First reduction gear of a servo train: it takes the motor's speed and passes it on to a second wheel. It turns on a fixed, hardened 0.8 mm pin and sits on a boss; heights are from that boss. A stop above it lies at 1.5.

Driving it is an 11-tooth pinion, 3.375 mm away, with teeth from -0.25 to 0.95. It drives a 42-tooth wheel, 4.05 mm away on the other side, which lies between 0.7 and 1.2. Both have module 0.15 and a 20° pressure angle; the pinion is shifted out by 0.35 modules and the wheel in by the same.

It runs at up to 9,400 rpm in grease and carries 2.1 mN m at stall, with hard reversals. The shop's finest hob is module 0.3, and it can't grind bores under 3 mm. Annual need: 30,000.

The two centre distances give 34 teeth on the wheel and 12 on the pinion, in one piece so that no joint has to carry torque. The pinion is shifted out by 0.35, since 12 plain teeth would be undercut.

Our hob can't cut module 0.15. At 30,000 a year a mould can form both sets of teeth at once, so I use 16MnCr5 powder, injection moulded and sintered. The bore is reamed to 0.81 mm, and the gear is then case-hardened to 58 HRC for wear. The case is a carbonitrided skin only 0.04 mm deep: the wheel's teeth are 0.19 mm thick, so 0.1 mm would go right through them and leave no tough core for the reversals.

The wheel is 0.5 mm thick and, at rest on the boss, lies 0.2 mm under the next wheel. The pinion adds 0.85 mm and covers that wheel's whole face. At 1.35 mm in all, the gear has 0.15 mm of end play; when it rises by all of that, 0.05 mm is left under the next wheel. Between bore and tooth roots 0.36 mm of steel remains. A tooth of the pinion carries 2.1 / 0.9 = 2.3 N.

The tooth ends that slide into mesh are chamfered, and the bore has a lead-in for the pin.

The model, in FreeCAD:

```python
"""Gear 1."""

from math import acos, asin, cos, hypot, pi, radians, sin, sqrt, tan

import FreeCAD as App
import Part
from FreeCAD import Vector

MODULE, OUTPUT_MODULE, PRESSURE_ANGLE = 0.15, 0.2, 20
SHIFT, BACKLASH = 0.35, 0.01  # pinions are shifted out and wheels in; each is thinned by BACKLASH
ROOT_FILLET = 0.38  # times the module
WHEEL_TEETH = {1: 34, 2: 42, 3: 41, 4: 41}
PINION_TEETH = {1: 12, 2: 15, 3: 15, 4: 12}
PINION_MODULE = {1: MODULE, 2: MODULE, 3: MODULE, 4: OUTPUT_MODULE}
WHEEL_FACE = {1: 0.5, 2: 0.5, 3: 0.65, 4: 0.95}
PINION_FACE = {1: 0.85, 2: 1.05, 3: 1.35, 4: 1.95}
RUN = 0.01
LEAD_IN = 0.1
GEAR_LEAD_IN = 0.15
PIN_A_D = 0.8
PIN_B_D = 1
STEM_D = 1.2
GEAR_BORE = {1: PIN_A_D + RUN, 2: PIN_B_D + RUN, 3: STEM_D + RUN, 4: PIN_B_D + RUN}


def tip_d(module, teeth, shift):
    return module * (teeth + 2 + 2 * shift)


def gear_outline(module, teeth, shift, z=0.0):
    """Involute teeth, the first on +x. Under the base circle the flank runs radially into the root's fillet."""
    alpha = radians(PRESSURE_ANGLE)
    base_r = module * teeth / 2 * cos(alpha)
    tip_r = tip_d(module, teeth, shift) / 2
    root_r = module * (teeth - 2.5 + 2 * shift) / 2
    end = sqrt(tip_r**2 - base_r**2)
    flank = [hypot(base_r, end * k / 4) for k in range(5)]
    fillet_r = min(ROOT_FILLET * module, (base_r**2 - root_r**2) / (2 * root_r))
    blend_r, blend_angle = sqrt(root_r * (root_r + 2 * fillet_r)), asin(fillet_r / (root_r + fillet_r))

    def point(r, tooth, side, further=0.0):
        roll = acos(min(base_r / r, 1))
        half = (pi / 2 + 2 * shift * tan(alpha) - BACKLASH / module) / teeth + tan(alpha) - alpha - tan(roll) + roll
        angle = 2 * pi * tooth / teeth + side * (half + further)
        return Vector(r * cos(angle), r * sin(angle), 0)

    def tooth_side(tooth, side):
        """The edges of one side of a tooth, from the root to the tip."""
        low, high = point(root_r, tooth, side, blend_angle), point(blend_r, tooth, side)
        centre = low * ((root_r + fillet_r) / root_r)
        middle = centre + ((low + high) * 0.5 - centre).normalize() * fillet_r
        curves = [Part.Arc(low, middle, high), Part.LineSegment(high, point(base_r, tooth, side))]
        for part in (flank[:3], flank[2:]):
            curves.append(Part.Arc(*(point(r, tooth, side) for r in part)))
        return [curve.toShape() for curve in curves]

    edges = []
    for tooth in range(teeth):
        edges += tooth_side(tooth, -1)
        edges.append(Part.Arc(*(point(tip_r, tooth, side) for side in (-1, 0, 1))).toShape())
        edges += reversed(tooth_side(tooth, 1))
        edges.append(
            Part.Arc(
                point(root_r, tooth, 1, blend_angle),
                point(root_r, tooth + 0.5, 0),
                point(root_r, tooth + 1, -1, blend_angle),
            ).toShape()
        )
    return Part.Face(Part.Wire(edges)).translated(Vector(0, 0, z))


def tooth_lead_in(tip, z, way, size=LEAD_IN):
    """The ring that chamfers teeth which end at height z and run up (1) or down (-1) from it."""
    corners = [
        Vector(tip / 2 - size, 0, z),
        Vector(tip / 2 + size, 0, z),
        Vector(tip / 2 + size, 0, z + 2 * size * way),
    ]
    section = Part.Face(Part.makePolygon(corners + corners[:1]))
    return section.revolve(Vector(0, 0, 0), Vector(0, 0, 1), 360)


k = 1

height = WHEEL_FACE[k] + PINION_FACE[k]

wheel = gear_outline(MODULE, WHEEL_TEETH[k], -SHIFT).extrude(Vector(0, 0, WHEEL_FACE[k]))
wheel = wheel.cut(tooth_lead_in(tip_d(MODULE, WHEEL_TEETH[k], -SHIFT), 0, 1))

pinion = gear_outline(PINION_MODULE[k], PINION_TEETH[k], SHIFT, WHEEL_FACE[k]).extrude(Vector(0, 0, PINION_FACE[k]))
pinion = pinion.cut(tooth_lead_in(tip_d(PINION_MODULE[k], PINION_TEETH[k], SHIFT), height, -1))

gear = wheel.fuse(pinion).removeSplitter()

bore_r = GEAR_BORE[k] / 2
gear = gear.cut(Part.makeCylinder(bore_r, height + 2, Vector(0, 0, -1)))
gear = gear.cut(Part.makeCone(bore_r, bore_r + GEAR_LEAD_IN, GEAR_LEAD_IN, Vector(0, 0, height - GEAR_LEAD_IN)))

result = gear
Part.show(result)
```
